The pin of a brooch swings on a pivot that we need 300 times a year, and which must never work loose or come out. It passes through two nickel silver ears, each 0.6 mm thick with a 0.8 mm hole and 1.8 mm apart, and through the pin's head between them, 1.7 mm thick with a 0.85 mm hole, which has to stay free to turn by more than 90 degrees. When the pin is pushed aside to fasten it, the pivot feels about 36 N at each ear, in opposite directions; outside the ears there is about 1 mm of free space on each side.

A length of quarter-hard brass wire, spread at both ends once it is in place, is the smallest pivot that cannot unscrew. At that temper it still spreads under light taps, without cracking and without a blow that would close the ears on the head.

The shank is 0.8 mm, to fill the ears' holes and stay still in them. The head's larger hole leaves 0.05 mm, so the turning happens there. Shear at each ear is 36 N over 0.50 mm², about 72 MPa. The shank bends too: from the middle of an ear to the near face of the pin's head is 0.35 mm, so 36 N makes 12.6 N·mm, about 250 MPa in 0.8 mm wire. Soft brass yields at about 100 MPa in tension and 60 MPa in shear, and would give a little at each fastening. Quarter-hard brass, at about 275 and 160 MPa, bears both.

Between its heads the rivet is 3.0 mm long, the distance over the ears. Each head is a low dome, 1.4 mm across and 0.25 mm high. That overlaps the hole by 0.3 mm all round and leaves nothing sharp to catch the cloth.

The model, in FreeCAD:

```python
"""Rivet."""

import math

import FreeCAD as App
import Part
from FreeCAD import Vector

EAR_T = 0.6
JOINT_GAP = 1.8
RIVET_D = 0.8
RIVET_HEAD = 1.4
RIVET_HEAD_H = 0.25

grip = JOINT_GAP / 2 + EAR_T
top = grip + RIVET_HEAD_H

# domed head: sphere radius from the head's width and height
dome_r = ((RIVET_HEAD / 2) ** 2 + RIVET_HEAD_H**2) / (2 * RIVET_HEAD_H)
half_angle = math.asin(RIVET_HEAD / 2 / dome_r) / 2
dome_mid = Vector(dome_r * math.sin(half_angle), 0, top - dome_r * (1 - math.cos(half_angle)))

outline = Part.makePolygon([
    Vector(0, 0, top),
    Vector(0, 0, 0),
    Vector(RIVET_D / 2, 0, 0),
    Vector(RIVET_D / 2, 0, grip),
    Vector(RIVET_HEAD / 2, 0, grip),
])
dome = Part.Arc(Vector(RIVET_HEAD / 2, 0, grip), dome_mid, Vector(0, 0, top)).toShape()
profile = Part.Face(Part.Wire(outline.Edges + [dome]))

half = profile.revolve(Vector(0, 0, 0), Vector(0, 0, 1), 360)
result = half.fuse(half.mirror(Vector(0, 0, 0), Vector(0, 0, 1)))

Part.show(result)
```
